- Base for a sliding bar that pulls plant benches on to a cart. Datum: the bar's middle, at mid-stroke; x along the stroke, y across.
- Rests on two 60 mm wide beams at x = ±250, each with M8 threads at y = 0 and 100.
- Two linear-guide carriages on top, centres x = ±61, y = 22, each 78 × 63 mm. M6 screws from below, ±20 and ±26.5 mm from each centre. They must be coplanar and in line.
- A pinion, 155 mm diameter and 25 mm wide, centred on x = 0, y = −30, reaches up through; 106 mm long at the beams' tops.
- End-stop block: M8 at x = ±15, y = 72; 3.5 kN along x.
- Socket box: M5 at x = ±72, y = 112.
- The motor's plate is welded underneath.
- Worst tipping couple from the bar: 370 N m. Humid air.
- 10 a year.

The carriages need one true plane and a straight edge, and welding the motor's plate on would spoil both. The bed is therefore laser cut from 12 mm S235, welded, and only then milled: 1 mm deep over x = ±110, up to a shoulder at y = 53.5 that lines up both carriages. Zinc plating follows.

The plate is 550 × 185 mm. An open window 120 mm wide, reaching to y = −14, clears the pinion by 7 mm at each end and 3.5 mm at its side.

The tipping couple puts 370 / 0.5 = 740 N on each beam, or 740 × 0.19 = 140 N m at the window's edge. There 144 × 11 mm remain, 2,900 mm³: 48 MPa.

Four 9 mm holes take the beam bolts and eight 6.6 mm holes the carriage screws. The stop block and socket box have tapped holes.

The model, in FreeCAD:

```python
"""Pusher bed. Both carriages stand on one milled seat. The bed is bolted on the two galvanised beams, whose tops are filed until it doesn't rock."""

import FreeCAD as App
import Part
from FreeCAD import Vector

SIDES = (-1, 1)
HUB_SCREW = 72
TIE_X = 250
SEAT_DEEP = 1  # bar and bed are straightened after welding, and then milled this deep, up to a shoulder
BED_X, BED_YS, BED_T, BED_WINDOW, BED_HUB_Y, BED_BOLT_YS = 275, (-55, 130), 12, (120, -14), 112, (0, 100)
BED_SEAT_X, BED_SEAT_R = 110, 12
WAY_Y = 22
CARRIAGE_X = 61
CARRIAGE_W = 63
BED_SHOULDER = WAY_Y + CARRIAGE_W / 2
CARRIAGE_SCREWS = [(x, y) for x in (-20, 20) for y in (-26.5, 26.5)]
BED_STOP_BOLT = 15
BED_STOP_Y = 72


def rounded_box(width, depth, height, radius, y, z=0):
    """A box with rounded upright edges, centred on x = 0 and on the given y."""
    box = Part.makeBox(width, depth, height, Vector(-width / 2, y - depth / 2, z))
    return box.makeFillet(radius, [e for e in box.Edges if e.BoundBox.ZLength > height / 2])


def plate_holes(points, d, thickness):
    return [Part.makeCylinder(d / 2, thickness, Vector(x, y, 0)) for x, y in points]


BED_SCREWS = [(s * CARRIAGE_X + x, WAY_Y + y) for s in SIDES for x, y in CARRIAGE_SCREWS]
BED_BOLTS = [(s * TIE_X, y) for s in SIDES for y in BED_BOLT_YS]
BED_STOP_BOLTS = [(s * BED_STOP_BOLT, BED_STOP_Y) for s in SIDES]
PUSHER_BED_HOLES = (plate_holes(BED_SCREWS, 6.6, BED_T - SEAT_DEEP) + plate_holes(BED_BOLTS, 9, BED_T)
                    + plate_holes([(s * HUB_SCREW, BED_HUB_Y) for s in SIDES], 5, BED_T) + plate_holes(BED_STOP_BOLTS, 8, BED_T))


def bed_blank():
    y0, y1 = BED_YS
    blank = rounded_box(2 * BED_X, y1 - y0, BED_T, 8, (y0 + y1) / 2)
    window = rounded_box(BED_WINDOW[0], 2 * (BED_WINDOW[1] - y0), BED_T, 6, y0)  # the pinion reaches up through here
    return blank.cut(window)


seat = rounded_box(2 * BED_SEAT_X, 2 * (BED_SHOULDER - BED_YS[0]), SEAT_DEEP, BED_SEAT_R, BED_YS[0], BED_T - SEAT_DEEP)
bed = bed_blank().cut(seat).cut(PUSHER_BED_HOLES).removeSplitter()

result = bed
Part.show(result)
```
